This lower cover hides the ballast frame of a massage robot and takes knocks from shoes and chairs; 200 a year, within 500 x 600 mm of floor. From a datum on the floor under the middle, with x rearward, the frame's 364 x 344 mm plate lies 78 mm up, with a 15 mm ballast plate of 310 x 320 mm under it, castor heads of 48 mm pass the cover's floor at x -130, y ±140 and x 150, y ±120, and M6 screws with 17.5 mm spacers hold it under the frame's plate at x -110, y ±70 and x 100, y ±50. An upper cover meets it along a line from 224 mm up at x -300 to 368 mm at x 248, then up the neck's back to 775 mm at x 160; it needs a 146 x 110 mm rear window centred 237 mm up, a right-hand opening for a drawer from x -198 to 112 and from 144 mm up, a passage for a tablet holder's 18 mm hub and, beside it, the tablet's 3 mm charging lead 731 mm up, and air outlets on the left.

A hollow shape over 700 mm tall, at 200 a year, suits rotational moulding: the mould is cheap and the wall has no joints. PA6 is tough enough for kicks. The wall is 3.5 mm, and the outside measures about 515 x 440 mm, inside the floor limit and clear of the frame's plate. The floor of the tub hangs 57 mm above the ground, and its upper face, at 60.5 mm, clears the lower ballast plate by 2.5 mm.

All openings are routed after moulding, because a moulded hole would stray with shrinkage. Nylon also moves with humidity, so the holes are generous: 54 mm round the castor heads, 8 mm for the M6 screws, and 28 mm round the holder's hub. That last one leaves 5 mm beside the hub, of which the charging lead takes 3. The drawer's opening has 12 mm corners, and its top edge runs 20 mm under the seam, which leaves a band of wall there.

Fifteen slots of 3 x 13 mm follow the seam on the left. They let air out, and are too narrow for fingers.

The model, in build123d:

```python
"""Tub."""

import functools
import math
from types import SimpleNamespace as Sizes
from build123d import *
from build123d.topology.utils import BRepOffsetAPI_ThruSections as ThruSections

MOUNT = (86, 0, 802)  # middle of the arm's mounting face
LEAN = 11  # of axis 1, toward the nose
PEDESTAL_ROWS = ((-140, 49, 138, 51, 160, 2.75), (-196, 66, 198, 74, 199, 2.85), (-236, 104, 243, 127, 217, 3), (-251, 170, 262, 203, 219, 3.1), (-240, 238, 260, 288, 207, 3.2),
                 (-206, 300, 255, 349, 181, 3.15), (-140, 345, 253, 395, 142, 2.9), (-64, 380, 253, 426, 110, 2.6), (8, 415, 253, 452, 87, 2.3), (58, 454, 248, 486, 75, 2.05),
                 (75, 512, 237, 541, 71, 2), (66, 603, 218, 627, 70, 2), (43, 694, 197, 717, 73, 2), (20, 746, 180, 774, 77, 2), (8, 775, 169, 806, 82, 2), (1, 806, 162, 838, 82, 2))
COVER_WALL, TUB_Z = 3.5, 57
HOOD_SEAM, HOOD_SEAM_R = ((-300, 224), (248, 368), (160, 775), (300, 806)), (115, 20)  # side view
VENTS = Sizes(count=15, first=(-77, 272), step=(10, 2.15), w=3, h=13, drop=30)  # drop: not used here; it is for the cover of the drawer's opening, a part of its own
NECK_GAP = 5  # between the hood and the arm's base
WINDOW = Sizes(z=237, w=146, h=110, r=10)  # for the inlet panel
HATCH = Sizes(x=(-198, 112), foot=144, under=20, r=12, lap=8, lip=6, t=3, rim=1.5, gap=0.5, wider_holes=0.5, screws=((-130, 153, 199), (-130, 238, 189), (102, 153, 207), (102, 297, 187)))
CASTORS = ((-130, -140), (-130, 140), (150, -120), (150, 120))
CASTOR = Sizes(h=78, d=50, w=32, trail=18, head=48, thread=12, stem=12, hole=54, pedal=80)  # pedal: from the swivel; trailing outward it has 55 to 85 mm of room for a shoe
TUB_SCREWS = ((-110, -70), (-110, 70), (100, -50), (100, 50))
TABLET = Sizes(at=(210, 0, 737), lean=14.5, length=250, w=160, t=8, r=10, glass=1)
HOLDER = Sizes(t=6, bar=30, hub_d=18, hub=28, roller=18, from_corner=22, finger=40, lip=24, lip_w=20, lip_t=5, boss_d=20, boss=40, hole=28, lead_y=12)


def spline_through(values, t):
    """The value at t (0 at the first, 1 at the second ...) on a smooth curve through the values."""
    k = min(int(t), len(values) - 2)
    t, b, c = t - k, values[k], values[k + 1]
    a, d = values[k - 1] if k else 2 * b - c, values[k + 2] if k + 2 < len(values) else 2 * c - b
    return b + t * (c - a + t * (2 * a - 5 * b + 4 * c - d + t * (3 * (b - c) + d - a))) / 2


def outline(ring):
    """A smooth closed wire of four quarters through a ring of points."""
    quarter, at = len(ring) // 4, lambda k: ring[k % len(ring)]
    way = lambda k: ((at(k + 1) - at(k - 1)) * 8 - at(k + 2) + at(k - 2)) / 12
    return Wire([Edge.make_spline([at(first + k) for k in range(quarter + 1)], [way(first), way(first + quarter)], parameters=list(range(quarter + 1)), scale=False)
                 for first in range(0, len(ring), quarter)])


def lofted(rings, wall=0.0, past=0.0):
    """The solid through rings of points; with wall, the room inside it; past: it runs on so far at both ends."""
    last, count, moved = len(rings) - 1, len(rings[0]), []
    for i, ring in enumerate(rings):
        ahead = (ring[count // 4] - ring[0]).cross(ring[count // 2] - ring[0]).normalized()
        ahead *= math.copysign(1, ahead.dot(rings[min(i + 1, last)][count // 2] - rings[max(i - 1, 0)][count // 2]))
        inward = [(ring[(k + 1) % count] - ring[k - 1]).cross(rings[i + 1][k] - rings[i - 1][k] if 0 < i < last else ahead).normalized() for k in range(count)]
        side = math.copysign(wall, inward[0].dot(ring[count // 2] - ring[0]))
        moved.append([p + n * side + ahead * past * ((i == last) - (i == 0)) for p, n in zip(ring, inward)])
    skin = ThruSections(True)
    skin.CheckCompatibility(False)  # the rings already match point for point
    for ring in moved:
        skin.AddWire(outline(ring).wrapped)
    return Solid(skin.Shape())


DOWN = (Align.CENTER, Align.CENTER, Align.MAX)


@functools.cache
def pedestal_rings():
    rings, count = [], 48
    for i in range(3 * len(PEDESTAL_ROWS) - 2):
        x0, z0, x1, z1, half, n = (spline_through(column, i / 3) for column in zip(*PEDESTAL_ROWS))
        turns = [2 * math.pi * (k + 0.5) / count for k in range(count)]
        spots = [(math.cos(t) / (q := (abs(math.cos(t)) ** n + abs(math.sin(t)) ** n) ** (1 / n)), math.sin(t) / q) for t in turns]
        rings.append([Vector((x0 + x1 + (x1 - x0) * u) / 2, half * v, (z0 + z1 + (z1 - z0) * u) / 2) for u, v in spots])
    return rings


@functools.cache
def pedestal_skin(wall=0.0):
    return lofted(pedestal_rings(), wall)


def seam_side(upper, lift=0.0):
    """Side view of all that is hood (upper) or tub; lift moves the seam so far toward the hood."""
    ways = [(Vector(b) - Vector(a)).normalized() for a, b in zip(HOOD_SEAM, HOOD_SEAM[1:])]
    normals = [Vector(-way.Y, way.X) for way in (ways[0], *ways, ways[-1])]
    seam = [tuple(Vector(p) + (m + n) * (lift / (1 + m.dot(n))))[:2] for p, m, n in zip(HOOD_SEAM, normals, normals[1:])]
    level = lambda x: MOUNT[2] + (x - MOUNT[0]) * math.tan(math.radians(LEAN)) - NECK_GAP / math.cos(math.radians(LEAN)) - lift if upper else TUB_Z
    with BuildSketch(Plane.XZ) as side:
        Polygon(*seam, *[(x, level(x)) for x in (seam[-1][0], seam[0][0])], align=None)
        for corner, radius in zip(seam[1:3], (HOOD_SEAM_R[0] - lift, max(HOOD_SEAM_R[1] + lift, 2))):
            fillet(side.vertices().sort_by_distance((*corner, 0))[0], radius)
    return side.sketch


def slope(a, b):
    """Of the line from a to b in side view, in degrees."""
    return math.degrees(math.atan2(b[1] - a[1], b[0] - a[0]))


def vent_middles():
    return [(VENTS.first[0] + k * VENTS.step[0], VENTS.first[1] + k * VENTS.step[1]) for k in range(VENTS.count)]


def vent_row(drop=0.0):
    with BuildSketch(Plane.XZ) as row:
        with Locations(*[(x, z - drop) for x, z in vent_middles()]):
            SlotOverall(VENTS.h, VENTS.w, rotation=90)
    return row.sketch


TABLET_AT = Pos(TABLET.at) * Rot(0, 90 - TABLET.lean, 0)  # on the tablet's back; X runs down it, Z out of the screen
HOLDER_HOLE_Z = (TABLET_AT * Pos(0, 0, -22)).position.Z


@functools.cache
def make_tub():
    with BuildPart() as room:
        add(pedestal_skin(COVER_WALL))
        with Locations((0, 0, TUB_Z + COVER_WALL)):
            Box(600, 600, 50, align=DOWN, mode=Mode.SUBTRACT)
    with BuildPart() as tub:
        add(pedestal_skin())
        extrude(seam_side(False), 300, both=True, mode=Mode.INTERSECT)
        add(room.part, mode=Mode.SUBTRACT)
        extrude(vent_row(), 300, mode=Mode.SUBTRACT)
        with BuildSketch(Plane.YZ.offset(150)):
            with Locations((0, WINDOW.z)):
                RectangleRounded(WINDOW.w, WINDOW.h, WINDOW.r)
            with Locations((0, HOLDER_HOLE_Z)):
                Circle(HOLDER.hole / 2)
        extrude(amount=150, mode=Mode.SUBTRACT)
        with BuildSketch(Plane.XY.offset(TUB_Z)):
            with Locations(*CASTORS):
                Circle(CASTOR.hole / 2)
            with Locations(*TUB_SCREWS):
                Circle(4)
        extrude(amount=25, both=True, mode=Mode.SUBTRACT)
        extrude(hatch_outline(), -300, mode=Mode.SUBTRACT)
    return tub.part


def hatch_outline(grow=0.0):
    """Its top edge follows the seam."""
    (front, back), rise = (HATCH.x[0] - grow, HATCH.x[1] + grow), grow / math.cos(math.radians(slope(*HOOD_SEAM[:2]))) - HATCH.under
    with BuildSketch(Plane.XZ) as window:
        Polygon((front, HATCH.foot - grow), (back, HATCH.foot - grow), (back, seam_height(back) + rise), (front, seam_height(front) + rise), align=None)
        fillet(window.vertices(), max(HATCH.r + grow, 1))
    return window.sketch


def seam_height(x):
    (x0, z0), (x1, z1) = HOOD_SEAM[:2]
    return z0 + (z1 - z0) * (x - x0) / (x1 - x0)


result = make_tub()
```
